- Stops a drumstick at the top of its stroke in a drumming robot. The stick must land without bouncing back onto the drum.
- It is stuck under a nylon face, 12 mm along the stick and 21 mm across, centred 19 mm from the stick's pivot. The face's front and rear edges are rounded 1 mm, so 10 mm along the stick is flat.
- At rest, the stick's holder lies flat against it from below, 3 mm from that face. The holder is 19 mm wide and ends 24 mm from the pivot.
- The stick arrives with at most about 0.07 J and 0.3 m/s at this place, up to 8 times a second in short rolls.
- Indoors, beside a coil that gets warm.
- Needed: 6 a year.

Plain rubber gives most of the energy back and would throw the stick down again. What counts is damping, so I choose polyurethane sheet of 35 Shore A with a rebound of 5 % at most.

The gap sets the thickness at 3 mm. The pad is 10 mm along the stick and 16 mm across, so it reaches from 14 to 24 mm from the pivot and lies wholly over the holder's end. Its corners are rounded 1 mm. I estimate that 0.07 J presses it in by less than 1 mm, so it doesn't bottom out.

It is a plain flat shape, cut from sheet on the laser, and a worn one is soon replaced. The rebound on the real striker is still to be tested, because even rolls depend on it.

The part in CadQuery (millimetres):

```python
"""Stop pad. x runs along the stick, y across it, z up; the origin is the middle of the face that the holder meets, 19 mm from the stick's pivot."""

import cadquery as cq

STOP_PAD = (10, 16)
STOP_PAD_T = 3

size = STOP_PAD
thickness = STOP_PAD_T

result = (
    cq.Workplane("XY")
    .rect(*size)
    .extrude(thickness)
    .edges("|Z")
    .fillet(1)
)
```
